- One side of a rescue drone's frame: it houses three battery packs that slide out sideways, and carries the skin's edges. 20 a year; one design serves both sides.
- Datum: hub centre, in the arms' plane; x forward, y outward. Places are those of the right side; the left bay is the same part turned half round.
- Packs: 38 kg each, 525 long, 275 high, underside at -480, rear ends at x = -920, -300 and 320. Each runs on two floor rails, 7.5 mm beyond its ends, with M5 screws at y = 410 and 540. At 2.5 g a pack weighs 930 N.
- Each pack's socket sits on the inner wall, 100 mm from the pack's rear end at height -240. Its leads leave upward at y = 352.
- Deck: underside at -68, riveted to the bay's roof along y = 339. The heads of two M10 screws, 16 mm across, hang below it at x = ±36, y = 407. M8 screws for the arm saddles pass up through roof and deck at x = ±594, y = 412. Cabin wall: meets the bay at y = 325. Bulkheads: faces at x = ±940.
- Three ribs, one ahead of each pack, tie floor, wall and roof.
- Skin: outer face at y = 592, 4.5 mm thick on 2.6 mm of squeezed foam; M4 screws at heights -50 and -528, x = ±135, ±470, ±805.
- Arms, 100 mm thick, cross above at x = 0 and near both ends.

Three packs need a floor, a back and a roof, and the skin needs an edge to screw to. One folded channel gives all of them. I use 2 mm 5052-H32, because it takes an inside radius of one thickness, where 6061-T6 would tend to crack. The ribs support the floor between packs, so 2 mm is enough.

The channel is 438 mm high inside. Its outer edges turn up and down into 30 mm lips that lean with the flank and hold clinch nuts for the skin's screws. The upper lip would run into the middle arm and come within a few millimetres of the others, so it is cut away for 85 mm each side of the middle and beyond 860 mm.

Flanges 24 mm wide on the wall and floor meet the bulkheads, which can then stay flat. Three 34 mm holes in the roof take grommets for the packs' leads. The pattern lets the same part, turned half round, serve the other flank. Clinch-nut seats are reamed after bending, and the bay is painted.

The model, in FreeCAD:

```python
"""Battery bay. The right bay, where it lies in the airframe: a channel with lips for the skin and flanges for the bulkheads. Outward is -y here."""

import math
import FreeCAD as App
import Part
from FreeCAD import Vector

BEARINGS = (30, 90, 150, 210, 270, 330)
SKIN_T = 4.5
SEAM_X = 943
HALF_WIDTH, WAIST, FLANK_LEAN = 605, -289, 3
GASKET_GAP = 2.6
GASKET_X = 470
GASKET_HOLES = (-335, 0, 335)
SKIN_SCREW_UP = 19
SOCKET_R = 160
SOCKET_L = 260
SOCKET_COLLAR = 26
SOCKET_FLAT = 64
SOCKET_SCREW_Y = 36
SOCKET_X = (SOCKET_COLLAR / 2, SOCKET_L - SOCKET_COLLAR / 2)
PLATE_T = 4
DECK_TOP = -SOCKET_FLAT
DECK_UNDER = -SOCKET_FLAT - PLATE_T
DECK_RIVET_X, BACKING_RIVET_X, DECK_RIVET_Y = (70, 100, 130, 160, 240, 370, 465, 500, 535), (570, 605, 665, 688), 339  # close to the bay walls
DECK_RIVETS = [(s * x, DECK_RIVET_Y) for x in DECK_RIVET_X + BACKING_RIVET_X for s in (1, -1)]
SADDLE_R = 720
SADDLE_SCREW_Y = 60
SHEET_T = 2
BULKHEAD_T = 3
FLANGE = 24
BAY_X, BAY_WALL, BAY_TOP, BAY_FLOOR, BAY_LIP = SEAM_X - BULKHEAD_T, 325, DECK_UNDER, -508, 30
BAY_WALL_RIVETS, BAY_FLOOR_RIVETS, RIVET_INSET = (-110, -220, -330, -440), (375, 460, 545), 13
LIP_ENDS = (85, 860)  # the upper lip stops short of the arms
RIVET_HOLE_D = 5.1
TUB_RIVET_Z = -490
TUB_RIVETS = (-850, -570, -240, 0, 240, 570, 850)
RIB_X = 604
RIB_T = 3
RIB_RIVETS = (400, 470, 540)
RIB_WALL_RIVETS = (-110, -230, -350, -460)
PACK_X, PACK_Y, PACK_Z = (-920, -300, 320), 567, -480
PACK_L = 525
PACK_DEPTH = 185
RAIL_W = 14
RAIL_PLAY = 0.5
RAIL_SCREWS = (-65, 65)
PLUG_X = 100
PLUG_Z = 240
PLUG_SCREW_X = 36
RISER_Y = 352
GROMMET_D = 34
CLEAR = {3: 3.4, 4: 4.5, 5: 5.5, 6: 6.6, 8: 9, 10: 11}
CLINCH = {4: (5.4, 7.9, 2), 5: (6.4, 8.7, 2), 6: (8.7, 11, 4)}  # shank, body, height
SIDES = (-1, 1)


def sin(degrees):
    return math.sin(math.radians(degrees))


def cos(degrees):
    return math.cos(math.radians(degrees))


def tan(degrees):
    return math.tan(math.radians(degrees))


def at(x, y, z, axis=(0, 0, 1)):
    """A place and its axis: out of a hole, or toward a screw's head."""
    return Vector(x, y, z), Vector(*axis)


def flank(z):
    """Half the hull's width on the flat flank."""
    return HALF_WIDTH - abs(z - WAIST) * tan(FLANK_LEAN)


DIAGONALS = [App.Rotation(Vector(0, 0, 1), b) for b in BEARINGS if b % 90]
PACKS = [Vector(x, -PACK_Y, PACK_Z) for x in PACK_X]
SADDLE_FEET = [arm.multVec(Vector(SADDLE_R, side * SADDLE_SCREW_Y, DECK_TOP)) for arm in DIAGONALS for side in SIDES]
RAIL_X = (-RAIL_PLAY - RAIL_W / 2, PACK_L + RAIL_PLAY + RAIL_W / 2)
RAILS = [Vector(x, PACK_DEPTH / 2, BAY_FLOOR - PACK_Z) for x in RAIL_X]
RIB_RIVET_X, RIB_BACK = RIB_X - RIB_T - RIVET_INSET - 2, PACK_Y - BAY_WALL - SHEET_T
RIB_RIVET_PLACES = [at(RIB_RIVET_X, PACK_Y - y, z - PACK_Z) for y in RIB_RIVETS for z in (BAY_FLOOR + RIB_T, BAY_TOP - SHEET_T - RIB_T)]
RIB_RIVET_PLACES += [at(RIB_RIVET_X, RIB_BACK - RIB_T, z - PACK_Z, (0, -1, 0)) for z in RIB_WALL_RIVETS]
SOCKET_BLOCK_SCREWS = [at(PLUG_X + side * PLUG_SCREW_X, PACK_Y - BAY_WALL, PLUG_Z, (0, 1, 0)) for side in SIDES]
RISERS = [pack + Vector(PLUG_X, PACK_Y - RISER_Y, BAY_TOP - SHEET_T / 2 - PACK_Z) for pack in PACKS]
BAY_END_RIVETS = [(BAY_WALL - RIVET_INSET, z) for z in BAY_WALL_RIVETS] + [(y, BAY_FLOOR - SHEET_T - RIVET_INSET) for y in BAY_FLOOR_RIVETS]
LIP_Z = (BAY_TOP - SHEET_T / 2 + SKIN_SCREW_UP, BAY_FLOOR - SHEET_T / 2 - SKIN_SCREW_UP)
GASKETS = [at(end * GASKET_X, -flank(z), z, (0, -cos(FLANK_LEAN), way * sin(FLANK_LEAN)))
           for z, way in zip(LIP_Z, (1, -1)) for end in SIDES]  # on the outer skin of the right flank
LIP_SCREWS = [(place + Vector(x, 0, 0), out) for place, out in GASKETS for x in GASKET_HOLES]
LIP_DEPTH = SKIN_T + GASKET_GAP


def saw_through(places, d, reach):
    """Holes that reach as far to both sides of each place."""
    return [Part.makeCylinder(d / 2, 2 * reach, place - axis * reach, axis) for place, axis in places]


def outline(corners):
    """A closed wire round corners, each a point and its radius."""
    arcs = []
    for i, (p, r) in enumerate(corners):
        if r == 0:
            arcs.append((p, None, p))
            continue
        back = (corners[i - 1][0] - p).normalize()
        ahead = (corners[(i + 1) % len(corners)][0] - p).normalize()
        half = back.getAngle(ahead) / 2
        run = r / math.tan(half)
        middle = p + (back + ahead).normalize() * (r / math.sin(half) - r)
        arcs.append((p + back * run, middle, p + ahead * run))
    edges = []
    for i, (start, middle, end) in enumerate(arcs):
        edges.append(Part.LineSegment(arcs[i - 1][2], start).toShape())
        if middle is not None:
            edges.append(Part.Arc(start, middle, end).toShape())
    return Part.Wire(edges)


def strip(corners, normal, t):
    """The section of a bent sheet about its middle line; the inside radius is one thickness."""
    ways = [(b - a).normalize() for a, b in zip(corners, corners[1:])]
    pairs = zip([ways[0]] + ways, ways + [ways[-1]])
    right, left = [], []
    for p, (a, b) in zip(corners, pairs):
        mitre = normal.cross(a + b) * (t / 2 / (1 + a.dot(b)))
        turn = a.cross(b).dot(normal)
        if abs(turn) < 1e-9:
            radii = (0, 0)
        else:
            radii = (2 * t, t) if turn > 0 else (t, 2 * t)
        right.append((p - mitre, radii[0]))
        left.append((p + mitre, radii[1]))
    return Part.Face(outline(right + left[::-1]))


def flange(heel, out, up, width, leg, t):
    """A square flange on a sheet that runs toward out. heel is the middle of its outer corner."""
    heel, out, up = Vector(*heel), Vector(*out), Vector(*up)
    normal = out.cross(up)
    start = heel - normal * (width / 2)
    corners = [start + out * x + up * y for x, y in ((-4 * t, t / 2), (-t / 2, t / 2), (-t / 2, leg))]
    return strip(corners, normal, t).extrude(normal * width)


def slab(x0, x1, y0, y1, z0, z1):
    return Part.makeBox(x1 - x0, y1 - y0, z1 - z0, Vector(x0, y0, z0))


t, length = SHEET_T, BAY_X - 2 * SHEET_T
top, floor, wall = BAY_TOP - t / 2, BAY_FLOOR - t / 2, -BAY_WALL - t / 2
lip = [(LIP_DEPTH + t / 2 - flank(z), z) for z in (top + BAY_LIP, top, floor, floor - BAY_LIP)]

section = [Vector(-length, y, z) for y, z in [*lip[:2], (wall, top), (wall, floor), *lip[2:]]]
bay = strip(section, Vector(1, 0, 0), t).extrude(Vector(2 * length, 0, 0))
bay = bay.cut([slab(x0, x1, -HALF_WIDTH, lip[1][0] + 3 * t, top - 3 * t, 0)
               for x0, x1 in ((-BAY_X, -LIP_ENDS[1]), (-LIP_ENDS[0], LIP_ENDS[0]), (LIP_ENDS[1], BAY_X))])

flanges = []
for end in SIDES:
    flanges.append(flange((end * BAY_X, -BAY_WALL - t, sum(BAY_WALL_RIVETS) / 4), (end, 0, 0), (0, 1, 0), BAY_WALL_RIVETS[0] - BAY_WALL_RIVETS[-1] + 40, FLANGE + t, t))
    flanges.append(flange((end * BAY_X, -BAY_FLOOR_RIVETS[1], BAY_FLOOR), (end, 0, 0), (0, 0, -1), BAY_FLOOR_RIVETS[-1] - BAY_FLOOR_RIVETS[0] + 40, FLANGE + t, t))
bay = bay.multiFuse(flanges).removeSplitter()

rivets = [at(end * BAY_X, -y, z, (1, 0, 0)) for end in SIDES for y, z in BAY_END_RIVETS] + [at(x, -y, top) for x, y in DECK_RIVETS]
rivets += [at(x, wall, TUB_RIVET_Z, (0, 1, 0)) for x in TUB_RIVETS] + [(p + place, axis) for p in PACKS for place, axis in RIB_RIVET_PLACES]
holes = saw_through(rivets, RIVET_HOLE_D, 3 * t)
screws = [(p + rail + Vector(0, y, 0), Vector(0, 0, 1)) for p in PACKS for rail in RAILS for y in RAIL_SCREWS]
screws += [(p + place, axis) for p in PACKS for place, axis in SOCKET_BLOCK_SCREWS]
holes += saw_through(screws, CLEAR[5], 2 * t)
holes += saw_through([(riser, Vector(0, 0, 1)) for riser in RISERS], GROMMET_D, 2 * t)
holes += saw_through([at(side * SOCKET_SCREW_Y, -SOCKET_R - SOCKET_X[1], top) for side in SIDES], 20, t)
holes += saw_through([(foot, Vector(0, 0, 1)) for foot in SADDLE_FEET if foot.y < -BAY_WALL], CLEAR[8], 5 * t)
holes += saw_through([(place - out * LIP_DEPTH, out) for place, out in LIP_SCREWS], CLINCH[4][0], 2 * t)

result = bay.cut(holes)
Part.show(result)
```
